Two upright plates, 39 mm wide, stand before and behind the swinging front axle of a model tractor, and this part ties their upper ends together. From the front plate's front face, that plate spans 0 to 8 and has M3 threads at 4, 15 mm either side of centre. The rear plate spans 93.5 to 101 and has one thread at 97, 15 mm right of centre; from 4.5 mm right of centre to its left edge it is only 2.5 mm thick. The part is in plain view. It should put at least 0.2 kg over the front axle for grip, within 12 mm of height, and leave the space below its underside free for the steering. Forty are made a year.

The weight decides the material. A plate of 39 × 101 mm in aluminium would need about 19 mm of thickness to reach 0.2 kg. In brass C360, 8 mm gives 30,200 mm³ × 0.0085 g = 257 g, and it suits a visible part.

It is milled from flat. The underside stays plain, as it seats on both plates and the steering moves below it. The rear left corner is cut back with a 3.2 mm corner radius to follow the thinner part of the rear plate, so nothing overhangs there.

Three M3 screws hold it, two in front and one behind. Their heads sink 3.1 mm, just below the surface, and 4.9 mm of brass stays under them.

The model, in CadQuery:

```python
"""Bridge top.

The origin is the centre of the front axle; the nose points to -y and the tractor's left side to +x.
The front plate's front face lies at y = -28.5, and this part's underside at z = 44.5.
"""

import cadquery as cq

FRAME_HALF = 19.5
FRONT_PLATE, REAR_PLATE, BRIDGE = (-28.5, -20.5), (65, 72.5), (44.5, 52.5)
RECESS_X = -4.5
RECESS_Y = 67.5
BRIDGE_SCREWS = [(-15, -24.5), (15, -24.5), (-15, 68.5)]
CLEAR = {2: 2.2, 2.5: 2.7, 3: 3.2}
SINK = 3.1


def slab(x, y, z):
    return cq.Workplane("XY", origin=(x[0], y[0], z[0])).box(
        x[1] - x[0], y[1] - y[0], z[1] - z[0], centered=False
    )


def recess(z):
    return (
        slab((RECESS_X, FRAME_HALF + 10), (RECESS_Y, REAR_PLATE[1] + 10), z)
        .edges("|Z")
        .fillet(3.2)
    )


result = (
    slab((-FRAME_HALF, FRAME_HALF), (FRONT_PLATE[0], REAR_PLATE[1]), BRIDGE)
    .cut(recess(BRIDGE))
    .faces(">Z")
    .workplane(origin=(0, 0, BRIDGE[1]))
    .pushPoints(BRIDGE_SCREWS)
    .cboreHole(CLEAR[3], 6, SINK)
)
```
